Please design the ring that keeps two rubber diaphragms apart in a water shut-off valve and guides the plunger between them.

It sits in a 40 mm bore. Take z = 0 at the back of the lower diaphragm. The ledge under the lower bead is at z = -2.5, a centring rim round that bead tops out at -0.8, and the cap's face is at 9.5. Each diaphragm is 1.2 thick, with a bead 32 outside, 28 inside and 3.2 high that needs 10 to 30% squeeze. The acetal plunger is 7 long, with a 14 mm foot and a head 21 across and 2 thick, and moves down 0.7.

Feed water at up to 6.9 bar acts below, tank water above. The valve must shut when the tank reaches half the feed pressure. The space between the diaphragms must breathe through a notch in the bore's wall, 3 wide, from z = 2.5 up. We build 50,000 a year.

The radii at which the diaphragms leave the ring set the shut-off pressure. With 9.5 mm below and 13 above, each flexes over 2.5 mm beside the plunger. The mean radii are 8.25 and 11.75, an area ratio of 2.03. Both edges are rounded where the rubber bends.

The web is 7 mm high, like the plunger, which leaves each bead 2.5 mm: 22% squeeze. Outer lips stand on the ledge's rim and meet the cap, so the screws clamp solid plastic and cannot overcrush the rubber.

The guide is 14.4 mm, 0.2 clear a side. Its step lies 1.5 under the plunger's head, so the valve's seat ends the 0.7 stroke and not the ring. In a surge the lower diaphragm can lie against the web.

A 1 mm vent opens into a groove round the outside, which meets the notch however the ring is turned. Acetal hardly swells in water, so the plunger stays free. It is injection moulded, with two slides for the groove.

The part in FreeCAD (millimetres):

```python
"""Spacer ring."""

from math import radians, tan

import FreeCAD as App
import Part
from FreeCAD import Vector

DRAFT = 0.6
PLAY = 0.2
ROOT_R = 0.8
GLAND = 2.5
STROKE = 0.7
OVERTRAVEL = 0.8
SPACER_T, BULGE_ROOM, SPACER_LIP, VENT, GALLERY_R, GALLERY_W = 7, 0.5, 0.8, 1, 16.7, 3  # in a surge the lower diaphragm lies on the spacer
WELL_R = 20
DIAPHRAGM_R = 16
PLUNGER_FOOT = 7
PLUNGER_HEAD_T = 2
FLEX_FOOT = 9.5
FLEX_HEAD = 13


def lean(height, angle=DRAFT):
    return abs(height) * tan(radians(angle))


def turned(points):
    """A ring about Z from the (radius, z) corners of its section."""
    outline = Part.makePolygon([Vector(r, 0, z) for r, z in points + points[:1]])
    return Part.Face(outline).revolve(Vector(0, 0, 0), Vector(0, 0, 1), 360)


def groove(root_r, z, width):
    """The room of the air groove round the outside, as a ring to cut."""
    return turned([(root_r, z - width / 2), (root_r + 4, z - width / 2 - 0.3), (root_r + 4, z + width / 2 + 0.3), (root_r, z + width / 2)])


def spacer_vent():
    """Opens the room between the diaphragms to the gallery, and so to the air."""
    tip = FLEX_HEAD - 0.5
    length = WELL_R - tip
    return Part.makeCone(
        VENT / 2,
        VENT / 2 + lean(length),
        length,
        Vector(0, -tip, SPACER_T / 2 + VENT / 2 + PLAY),
        Vector(0, -1, 0),
    )


lip, outer, top = DIAPHRAGM_R + PLAY, WELL_R - PLAY, SPACER_T + GLAND
guide, step = PLUNGER_FOOT + PLAY, SPACER_T - PLUNGER_HEAD_T - STROKE - OVERTRAVEL
points = [
    (FLEX_FOOT, 0), (lip, 0), (lip + 0.3, -SPACER_LIP), (outer, -SPACER_LIP), (outer - 0.15, top), (lip + 0.5, top), (lip, top - 0.7),
    (lip, SPACER_T), (FLEX_HEAD, SPACER_T), (FLEX_HEAD - PLAY, step), (guide, step), (guide, BULGE_ROOM), (FLEX_FOOT - 1, BULGE_ROOM),
]
spacer = turned(points)
for (r, z), radius in (((FLEX_FOOT, 0), 2), ((FLEX_HEAD, SPACER_T), ROOT_R)):  # where the diaphragms bend
    bend = [
        e for e in spacer.Edges
        if isinstance(e.Curve, Part.Circle) and e.isClosed()
        and abs(e.Curve.Radius - r) < 1e-4 and abs(e.Curve.Center.z - z) < 1e-4
    ]
    spacer = spacer.makeFillet(radius, bend)

spacer = spacer.cut(groove(GALLERY_R, SPACER_T / 2, GALLERY_W)).cut(spacer_vent())

result = spacer
Part.show(result)
```
